A warm tray catches meat slices at the front of a doner machine. It slides out forward by hand and needs support along both side edges; this part gives it on one side.

- The part is fixed to the inside of an upright wall of 1.5 mm stainless sheet, 265 mm long from front to rear. It starts 50 mm behind the wall's front end and stops 60 mm before the rear end.
- The tray's flat underside is the height datum. Its edge runs 1.5 mm from the wall.
- A heating plate under the tray's middle leaves 60 mm free from the wall. Below the tray there is 80 mm of height.
- Load: 75 N from a full tray, possibly all at the support's free edge.
- The tray is pulled out and pushed back many times a day, amid hot fat and washing water.
- Two per machine, 400 a year.

An angle does this job: one leg against the wall, the other under the tray. It is laser cut from 1.5 mm 304 sheet and bent once, so it matches the wall in thickness and material and can be welded to it without burning either through.

The shelf is 26 mm wide, so the tray's edge stays on it with ample overlap. The worst load is 75 N at the free edge, 23 mm from the bend, which gives 1,725 N mm. Spread over the 155 mm length, on a section of 58 mm³, that is 30 MPa. With the tray half out, the load falls on the shelf's front corner and spreads at 45 degrees over only 23 mm of the bend. On 8.6 mm³ that is 200 MPa, just under the 205 MPa at which 304 yields. The corner then gives by about 0.2 mm, which shifts the load back toward the bend, so no rib or second fold is needed, but there is little to spare for a heavier tray.

The other leg hangs 28 mm down the wall, under the shelf, which leaves the tray's path clear. The angle is open below, so water and fat run off its free edge. Along the wall they would not: the round of the bend leaves a groove there, 3 mm wide and deep, from which they would creep behind the leg. The leg is therefore TIG welded to the wall all round, with the groove filled no higher than the shelf, as the tray's edge passes over it. The program draws the angle as it is before welding. Its ends are square, and the same piece, turned round, serves the other side.

CAD program (CadQuery, mm):

```python
"""Tray runner."""

import cadquery as cq

SKIN = 1.5
RUNNER_Y = (-215, -60)

length = RUNNER_Y[1] - RUNNER_Y[0]
bend = 2 * SKIN  # outer radius; the inner one is SKIN

# The leg is welded to the wall all round, with the groove over the bend filled no higher than the shelf
runner = (
    cq.Workplane("XZ")
    .moveTo(0, -28)
    .lineTo(0, -bend)
    .tangentArcPoint((-bend, 0), relative=False)
    .lineTo(-26, 0)
    .lineTo(-26, -SKIN)
    .lineTo(-bend, -SKIN)
    .tangentArcPoint((-SKIN, -bend), relative=False)
    .lineTo(-SKIN, -28)
    .close()
    .extrude(length / 2, both=True)
)

result = runner
```
